- Carries the tilting camera and the video board under a small drone's nose. 100,000 a year.
- Datum: floor z 0, nose toward -y, centre plane x 0; mm.
- Body bay: 34.9 wide, rear wall y -25.3, roof z 20, and z 29.4 ahead of y -71.5. The belly around it is at z 11, with pilot holes for 1.4 screws at (±19.2, -58).
- Camera head: 22.4 wide, with bores of 4.2; tilt axis along x at y -83.5, z 18.5. Friction rings press outward at x ±11.6. The head's ribbon, 9 wide, runs over the middle of the front wall to the video board.
- Video board: 30 x 45, underside z 13.8, centre (0, -49.8), screws at (±10.6, -69.8). It gives off about 3 W.
- Card holder: a board tab 16.6 long passes the left wall at y -45.5; pushing a card in loads the board sideways.
- Flow lens: 4 across, looks down at (0, -31.5).
- Must not rock when the camera is turned.
- Two side slides at most.

Only two screws hold it, and both sit on one line across the drone, so by themselves they would let it rock. Four lugs on the rim therefore stand under the bay's roof, and the screws in the two ears draw them against it. But 9 mm of moulded ABS varies by about ±0.05 mm in the housing and again in the body, so plain lugs to z 20.04, 0.04 mm more than the bay allows, could also end 0.06 mm short and let it rock. Each lug therefore ends at z 19.8 and carries a sharp ridge across its top, 1 mm long, that reaches to z 20.12. The ridge then stands 0.02 to 0.22 mm too high in any pair of parts, and the screws crush it by that much.

The piece is an ABS moulding with 1 mm walls. Two round cheeks, 16.2 mm across, carry 4 mm trunnions that point inward to x ±9.5. At 5.1 mm thick a solid cheek would sink, so each is hollowed from outside by a slide. With the round hollow alone, the web that joins each cheek to the tray would be about 5 mm thick each way in its lower corner, and would sink there. The same slide therefore hollows this web too, as deep as the cheek, and leaves walls of 1 to 1.2 mm, or 1.7 mm where two run together. The round wall between the two hollows stays whole, because it holds the cheek's cap. The board stands on two screw posts and two ribs, and a further rib behind its edge takes the push on the card. For the 3 W there are 35 holes of 1.2 mm in the floor and four vents along each side. The flow lens looks through a 4.2 mm hole with a raised rim.

The part in build123d (millimetres):

```python
"""Module housing."""

import functools
import math
from build123d import *

DRAFT, PIN_DRAFT = 1.0, 0.6
THIN = 1.0
CAMERA_Y = -83.5
CAMERA_Z = 18.5
SCREWS = {1.4: (2.7, 1.16, 1.1, 1.6, 2.9, 4.8, 3.1), 2: (3.8, 1.66, 1.6, 2.2, 4.2, 6.4, 4.6)}
_, _, PILOT, CLEAR, RECESS, CUP, STUD = SCREWS[1.4]
BELLY_Z = 11
BAY_Z = 20
CARD_Y = -45.5
RIB = 1.0
BOARD = 1.0
VIDEO, VIDEO_AT, VIDEO_HOLES = (30, 45), (0, -49.8, 13.8), [(10.6, -20)]
CARD_TAB = 16.6
MODULE_X, MODULE_Y, MODULE_Z = 16.9, (-73.9, -25.7), 10.2
EAR_X, EAR_Y, EAR_D, EAR_T = 19.2, -58, 4.8, 1.4
LUGS_Y, LUG_LENGTH, LUG_GAP, LUG_NIP, LUG_RIDGE = (-69, -30.5), 4, 0.2, 0.12, 0.4  # four lugs end short of the bay's roof; the ears' screws crush a ridge on each against it
ROLL_X, ROLL_R, ROLL_Z, ROLL_Y, ROLL_PITCH, ROLL_LENGTH, ROLLS = 12.4, 3, 9.6, -66.3, 9.8, 5.8, 4
LAST_VENT = 2.8
GRILLE_PITCH, GRILLE_STEP, GRILLE_D, GRILLE_Y = 3, 4.4, 1.2, -66.5
FLOW_Y, FLOW_D, FLOW_Z, FLOW_LENS, FLOW_RIM = -31.5, 9.4, 8, 4, 0.4
CHEEK_R, CHEEK_X, CHEEK_BORE, TRUNNION_D, TRUNNION_END = 8.1, (11.6, 16.7), 14, 4, 9.5
RIBBON_W = 9
CUT = Mode.SUBTRACT
COMMON = Mode.INTERSECT


def cos(degrees):
    return math.cos(math.radians(degrees))


def tan(degrees):
    return math.tan(math.radians(degrees))


def pairs(points):
    """Each point, and its mirror image on the right side."""
    return [(side * p[0], *p[1:]) for p in points for side in (1, -1)]


def both(half):
    """A whole outline from its +x half."""
    return [*half, *((-p[0], *p[1:]) for p in reversed(half))]


def rect(x0, x1, y0, y1, r=0):
    return [(x0, y0, r), (x1, y0, r), (x1, y1, r), (x0, y1, r)]


def centred(width, length, r=0, x=0, y=0):
    return rect(x - width / 2, x + width / 2, y - length / 2, y + length / 2, r)


def corners(points):
    """Each corner with the directions in which the outline comes and goes."""
    for a, b, c in zip([points[-1], *points[:-1]], points, [*points[1:], points[0]]):
        yield Vector(b[:2]), (b[2] if len(b) > 2 else 0), (Vector(b[:2]) - Vector(a[:2])).normalized(), (Vector(c[:2]) - Vector(b[:2])).normalized()


def shifted(points, inset):
    """The outline moved inward."""
    moved = []
    for p, r, u, v in corners(points):
        p += Vector(-u.Y - v.Y, u.X + v.X) * (inset / (1 + u.dot(v)))
        moved.append((p.X, p.Y, r and max(r - math.copysign(1, u.cross(v).Z) * inset, 0.3)))
    return moved


def outline(points, inset=0):
    """A closed wire through the corners, rounded where they have a radius."""
    turns = []
    for p, r, u, v in corners(shifted(points, inset)):
        half = u.get_angle(v) / 2
        turns.append((p - u * (r * tan(half)), p + (v - u).normalized() * (r / cos(half) - r) if r else None, p + v * (r * tan(half))))
    edges = []
    for (start, crown, end), following in zip(turns, [*turns[1:], turns[0]]):
        edges += [Edge.make_three_point_arc(start, crown, end)] if crown is not None else []
        edges.append(Edge.make_line(end, following[0]))
    return Wire(edges)


def drafted(shape, z0, z1, inset=0, draft=DRAFT, widest=None):
    """A solid from z0 to z1 that narrows toward z1. shape: corners, or a function of the inset; it has its size at "widest" (z0 if left out)."""
    wire = shape if callable(shape) else functools.partial(outline, shape)
    slope, base = math.copysign(1, z1 - z0) * tan(draft), z0 if widest is None else widest
    if not draft:
        return Solid.extrude(Face(Pos(0, 0, z0) * wire(inset)), (0, 0, z1 - z0))
    return Solid.make_loft([Pos(0, 0, z) * wire(inset + slope * (z - base)) for z in sorted((z0, z1))], ruled=True)


def prism(points, z0, z1, inset=0):
    return drafted(points, z0, z1, inset, 0)


def post(x, y, d, root, tip, draft=PIN_DRAFT):
    """A round boss or core pin, d across at its tip."""
    plane, length = Plane((x, y, root), x_dir=(0.6, 0.8, 0), z_dir=(0, 0, tip - root)), abs(tip - root)
    return Solid.make_cone(d / 2 + length * tan(draft), d / 2, length, plane) if draft else Solid.make_cylinder(d / 2, length, plane)


def rod(x, y, d, z0, z1):
    return post(x, y, d, z0, z1, 0)


def rib(points, root, tip):
    """A rib that has this outline at its tip."""
    return drafted(points, root, tip, draft=PIN_DRAFT, widest=tip)


def pilot(x, y, mouth, floor, d=PILOT):
    """The cored hole for a tapping screw, with its lead-in."""
    way = math.copysign(1, floor - mouth)
    return post(x, y, d, mouth - way * 0.1, floor, 0.3) + post(x, y, d - 0.2, mouth - way * 0.1, mouth + way * 0.3, 40)


VIDEO_SCREWS = [(x, y + VIDEO_AT[1]) for x, y in pairs(VIDEO_HOLES)]
EAR_Z = BELLY_Z - EAR_T


def module_form(inset):
    tray = drafted(both([(MODULE_X, MODULE_Y[0]), (MODULE_X, MODULE_Y[1], 2)]), CAMERA_Z + (inset > 0), MODULE_Z + inset, inset, widest=CAMERA_Z)
    end = ROLL_Y + (ROLLS - 1) * ROLL_PITCH + ROLL_LENGTH
    section = [(-ROLL_R, ROLL_Z - ROLL_R, ROLL_R - 0.1), (ROLL_R, ROLL_Z - ROLL_R, ROLL_R - 0.1), (ROLL_R + 0.1, ROLL_Z + 3), (-ROLL_R - 0.1, ROLL_Z + 3)]
    ends = drafted(rect(-10, 10, ROLL_Y, end), ROLL_Z + 3, 5, inset, 8, widest=MODULE_Z)
    roll = Plane.XZ * prism(section, 20, 75, inset) & ends
    return (tray + [Pos(x, 0, 0) * roll for x in (ROLL_X, -ROLL_X)] + post(0, FLOW_Y, FLOW_D - 2 * inset, MODULE_Z + 2, FLOW_Z + inset, 5)).solid()


def cheek_bore(side):
    """The cheek's hollow; a separate round cap closes it."""
    return Plane.YZ * post(CAMERA_Y, CAMERA_Z, CHEEK_BORE - 0.1, side * (MODULE_X + 1), side * (CHEEK_X[0] + THIN + 0.1))


def web_hollow():
    """The hollow of the web between the left cheek and the tray, by the same slide; the round wall that holds the cap stays."""
    web = rib(rect(CAMERA_Y + 1, MODULE_Y[0] - 0.1, MODULE_Z + 1.5, CAMERA_Z - THIN - 0.1), MODULE_X + 1, CHEEK_X[0] + THIN + 0.1)
    return Plane.YZ * (web - post(CAMERA_Y, CAMERA_Z, CHEEK_BORE + 2 * THIN, CHEEK_X[0], MODULE_X + 2)).solid()


def lug(x, y):
    """A lug on the rim, with a sharp ridge across its top."""
    half, ridge, top = LUG_LENGTH / 2, LUG_RIDGE / 2, BAY_Z - LUG_GAP
    profile = [(y - half, CAMERA_Z), (y + half, CAMERA_Z), (y + half, top), (y + ridge, top), (y, BAY_Z + LUG_NIP), (y - ridge, top), (y - half, top)]
    return Plane.YZ * prism(profile, x - THIN / 2, x + THIN / 2)


def module_notches():
    """For the camera's ribbon in the front wall, and for the board's tab and the memory card in the left one"""
    return [drafted(centred(RIBBON_W + 1, 2, y=MODULE_Y[0] + 0.5), CAMERA_Z + 1, VIDEO_AT[2] + 0.5, widest=CAMERA_Z),
            drafted(centred(2, CARD_TAB + 0.3, x=MODULE_X - 0.5, y=CARD_Y), CAMERA_Z + 1, VIDEO_AT[2], widest=VIDEO_AT[2])]


inner = MODULE_Y[0] + THIN / 2
with BuildPart() as cheek:
    with BuildSketch(Plane.YZ.offset(CHEEK_X[0])):
        with Locations((CAMERA_Y, CAMERA_Z)):
            Circle(CHEEK_R)
        Polygon((CAMERA_Y + 1, MODULE_Z + 0.4), (inner, MODULE_Z + 0.3), (inner, CAMERA_Z), (CAMERA_Y + 1, CAMERA_Z), align=None)
    extrude(amount=CHEEK_X[1] - CHEEK_X[0])
    add(drafted(rect(*CHEEK_X, -100, -60), CAMERA_Z, 30) + drafted(rect(*CHEEK_X, -100, -60), CAMERA_Z, 5), mode=COMMON)
    add(Plane.YZ * rod(CAMERA_Y, CAMERA_Z, TRUNNION_D, TRUNNION_END, CHEEK_X[0] + 0.5))
    add([cheek_bore(1), web_hollow()], mode=CUT)
with BuildPart() as housing:
    add(module_form(0))
    add([cheek.part, cheek.part.mirror(Plane.YZ)])
    add([prism(centred(RIB, 46, x=(k - 2.5) * GRILLE_PITCH, y=sum(MODULE_Y) / 2), MODULE_Z - 1, MODULE_Z + 0.5) for k in range(6)])
    with BuildSketch(Plane.XY.offset(EAR_Z)):
        with Locations(*pairs([(EAR_X - 0.9, EAR_Y)])):
            SlotCenterToCenter(1.8, EAR_D)
    extrude(amount=EAR_T)
    with BuildSketch(Plane.XY.offset(FLOW_Z)):
        with Locations((0, FLOW_Y)):
            Circle(FLOW_D / 2 - 0.1)
            Circle(FLOW_D / 2 - 0.1 - RIB, mode=CUT)
    extrude(amount=-FLOW_RIM)
    add(module_form(THIN), mode=CUT)
    add([lug(x, y) for x, y in pairs([(MODULE_X - THIN / 2, y) for y in LUGS_Y])])
    add(rib(rect(0.6 - MODULE_X, -VIDEO[0] / 2 - 0.1, CARD_Y - RIB / 2, CARD_Y + RIB / 2), MODULE_Z + 0.5, VIDEO_AT[2] + BOARD))  # it takes the push on the card
    add([post(x, y, STUD, MODULE_Z + 0.5, VIDEO_AT[2]) for x, y in VIDEO_SCREWS])
    add([rib(centred(RIB, 3, x=x, y=MODULE_Y[1] - 2), MODULE_Z + 0.5, VIDEO_AT[2]) for x in (6.5, -6.5)])  # under the board's far end
    add([pilot(x, y, VIDEO_AT[2], MODULE_Z - 1) for x, y in VIDEO_SCREWS], mode=CUT)
    vents = [(ROLL_Y + k * ROLL_PITCH + ROLL_LENGTH, ROLL_PITCH - ROLL_LENGTH if k < ROLLS - 1 else LAST_VENT) for k in range(ROLLS)]  # one behind each roll
    add([drafted(centred(2 * ROLL_R + 0.5, gap, x=x, y=y + gap / 2), 5, MODULE_Z + THIN + 0.5, widest=MODULE_Z) for x, y, gap in pairs([(ROLL_X, *vent) for vent in vents])], mode=CUT)
    with BuildSketch(Plane.XY.offset(FLOW_Z - 1)):
        with Locations(*[(k * GRILLE_PITCH, GRILLE_Y + (n + k % 2 / 2) * GRILLE_STEP) for k in range(-2, 3) for n in range(7)]):
            Circle(GRILLE_D / 2)
        with Locations(*pairs([(EAR_X, EAR_Y)])):
            Circle(CLEAR / 2)
        with Locations((0, FLOW_Y)):
            Circle(FLOW_LENS / 2 + 0.1)
    extrude(amount=5, mode=CUT)
    add(module_notches(), mode=CUT)

result = housing.part
```
